Seal between a vacuum cleaner's dust box and its snap-on lid. Air that leaks in here is lost at the floor.
- The box's rim is a flat band 2.3 mm wide. Outside, it measures 163.65 x 80.2 mm, with three corners of 4.5 mm radius and one of 31 mm.
- With the lid closed, 1.0 mm is left between rim and lid.
- The lid's catches lie outside the rim and must stay free.
- Suction inside reaches 7,000 Pa.
- The lid is opened by hand about once a week, and the seal must stay on it.
- Dust, hair, and now and then a rinse with water.
- Quantity: 100,000 a year.

The lid is held by light hand-operated catches, so the seal has to be soft. It also has to be of closed-cell foam, as open cells would let air through and hold the rinse water. Foam 1.5 mm thick is squeezed by a third in the 1.0 mm gap, enough to even out small errors in rim and lid without forcing the catches open.

The outer edge follows the rim exactly, which keeps the foam away from the catches. Inward the band is 3.0 mm wide, 0.7 mm more than the rim. The lid can therefore sit up to 0.7 mm off centre and the foam still covers the rim's inner edge.

A steel-rule die cuts the closed ring from sheet in one stroke, so there is no joint that could leak. It is glued to the lid and lifts off with it. How well the foam recovers after months under load is still to be tested.

The model, in build123d:

```python
"""Lid gasket."""

import math
from build123d import *

DRAFT = 1.0
BIN_X = (-113.5, 50.15)
BIN_Y = (45.35, 125.55)
BIN_CORNER = 31
BIN_WALL = 2.3


def outline(points):
    """A polygon; a third number rounds that corner."""
    corners = [tuple(p[:2]) for p in points]
    turning = sum(a[0] * b[1] - a[1] * b[0] for a, b in zip(corners, corners[1:] + corners[:1]))
    with BuildSketch() as s:
        Polygon(*corners[:: 1 if turning > 0 else -1], align=None)
        for p in points:
            if len(p) > 2:
                fillet(s.vertices().sort_by_distance((p[0], p[1], 0))[0], p[2])
    return s.sketch


def pad(sketch, start, end, draft=DRAFT, on=Plane.XY, mode=Mode.ADD):
    """Extrudes from start to end, narrowing by the draft."""
    extrude(on.offset(start) * sketch, amount=abs(end - start), dir=on.z_dir * math.copysign(1, end - start), taper=draft, mode=mode)


def cut(sketch, start, end, on=Plane.XY):
    pad(sketch, start, end, 0, on, Mode.SUBTRACT)


def bin_plan(inset=0):
    (x0, x1), (y0, y1) = BIN_X, BIN_Y
    return outline([(x0 + inset, y0 + inset, 4.5 - inset), (x1 - inset, y0 + inset, 4.5 - inset), (x1 - inset, y1 - inset, 4.5 - inset), (x0 + inset, y1 - inset, BIN_CORNER - inset)])


def blank(sketch, thickness, *holes):
    with BuildPart() as p:
        pad(sketch, 0, thickness, 0)
        for hole in holes:
            cut(hole, 0, thickness)
    return p.part


result = blank(bin_plan(), 1.5, bin_plan(BIN_WALL + 0.7))
```
